Design the cooling wall that closes the rear of an oil-filled transformer tank, 300 a year, for outdoor work at -40 to +20 °C. The transformer loses 2.3 kW, the tank's other faces offer only 1.8 m² of cooling surface, and the oil must stay below 95 °C without a fan; the wall also bears 30 kPa either way from the air cushion, plus up to 0.77 m of oil. It is welded oil-tight over a window 524 mm wide and 774 mm high in the tank's flat rear face, and measured from the window's centre it must end above the floor's ledge at 414 mm down, below the cover bolts' ends at 403 mm up, and, with a 3 mm tie across its back, within 192 mm behind the face.

A flat wall of this size would add only 0.4 m², so I fold the sheet into 13 hollow fins, 185 mm deep and 780 mm high. They give 13 x 2 x 0.185 x 0.78 = 3.75 m². With the tank's 1.8 m² that makes 2300 / 5.55 = 414 W/m².

The fins are 6 mm wide inside, where the oil sinks as it cools. At a pitch of 40 mm, 30.5 mm stays open between them for rising air.

The wall is corrugated from one strip of 1.75 mm S235, and the fins' ends are welded shut. A fin's side, taken as a strip held at root and tip, sees 0.037 x 183² / 12 / (1.75² / 6) = 202 MPa at the full pressure. That is close to the steel's 235 MPa, so a pressure test must confirm it.

The sheet, 540 x 790 mm, is welded on with a lap of 8 mm all round. The fins end 5 mm from its upper and lower edges, so they stiffen it right up to those seams.

The part in build123d (millimetres):

```python
"""Fin wall. Origin: middle of the lower edge, on the face that lies on the tank."""

from build123d import *

FINS, FIN_PITCH, FIN_DEPTH, FIN_GAP, FIN_T = 13, 40, 185, 6, 1.75  # the rear wall is corrugated, and the oil sinks through its hollow fins
FIN_WALL_W = 540
FIN_WALL_H = 790
FIN_RIM = 5


def block(x0, x1, y0, y1, z0, z1, mode=Mode.ADD):
    with Locations(((x0 + x1) / 2, (y0 + y1) / 2, (z0 + z1) / 2)):
        Box(abs(x1 - x0), abs(y1 - y0), abs(z1 - z0), mode=mode)


with BuildPart() as part:
    block(-FIN_WALL_W / 2, FIN_WALL_W / 2, 0, FIN_T, 0, FIN_WALL_H)
    with GridLocations(FIN_PITCH, 1, FINS, 1):
        x = FIN_GAP / 2
        block(-x - FIN_T, x + FIN_T, 0, FIN_DEPTH, FIN_RIM, FIN_WALL_H - FIN_RIM)
        block(-x, x, 0, FIN_DEPTH - FIN_T, FIN_RIM + FIN_T, FIN_WALL_H - FIN_RIM - FIN_T, Mode.SUBTRACT)

result = part.part
```
